We need a piece that joins the edge of a satellite deck to an end wall at a right angle. Six a year.

Take the line where the deck's face meets the wall's inner face as datum, and measure along it from the middle.
- Deck and wall are 25 mm sandwich panels. Each is held by M6 screws that come through it at -300, 0 and +300, 40 mm from the datum line.
- At two of the six places, M8 screws also pass through the deck at ±120, 40 mm from the line. They go on into ribs behind your piece and must pass it freely. I want one version for all six.
- Corner posts stand 960 mm apart, and the piece lies between them.

Worst loads, at launch: 2 kN square to the deck or to the wall, or 5.4 kN along the datum line. After that it sits in vacuum. Nobody can hold a nut behind it.

Two faces at a right angle call for an angle bar. I saw it from 50 x 50 x 10 aluminium 6061-T6 and drill it in a jig; six pieces a year pay for nothing more.

There is no access for nuts, so the bar itself takes the M6 threads. Its 10 mm wall gives 1.7 diameters of thread. The 50 mm legs leave 10 mm from the screw line to the edge.

A 2 kN pull on either panel bends a leg over 30 mm. If only 60 mm of leg works at each of the three screws, the stress is 2000 x 30 / 3000 = 20 MPa, against a yield of about 275. Along the line, each screw takes 1.8 kN.

Two 9 mm holes at ±120 let the M8 screws through. They stay empty at four places, which is cheaper than a second version. At 880 mm long, the rail clears each post by 40 mm.

CAD program (OpenSCAD, mm):

```openscad
// End rail.

$fn = 96;

CLEAR_M8 = 9;
RAIL_LEG = 50;
RAIL_T = 10;
RAIL_HOLE = 40;
END_RAIL_L = 880;
END_RAIL_AT = [-300, 0, 300];
THRUST_RIB_AT = 120;
eps = 0.01;

// A hole through one wall, up along z from its outer face.
module drill(diameter) {
    translate([0, 0, -eps])
        cylinder(d = diameter, h = RAIL_T + 2 * eps);
}

module rail_holes(stations) {
    for (x = stations) {
        translate([x, RAIL_HOLE, 0]) drill(6);
        translate([x, 0, RAIL_HOLE]) rotate([-90, 0, 0]) drill(6);
    }
}

// the M8 screws pass here, at two of the six places
module rib_top_holes() {
    for (side = [1, -1])
        translate([side * THRUST_RIB_AT, RAIL_HOLE, 0]) drill(CLEAR_M8);
}

module bar(leg, wall, length) {
    rotate([90, 0, 90])
        linear_extrude(length, center = true)
            polygon([[0, 0], [leg, 0], [leg, wall], [wall, wall], [wall, leg], [0, leg]]);
}

difference() {
    bar(RAIL_LEG, RAIL_T, END_RAIL_L);
    rail_holes(END_RAIL_AT);
    rib_top_holes();
}
```
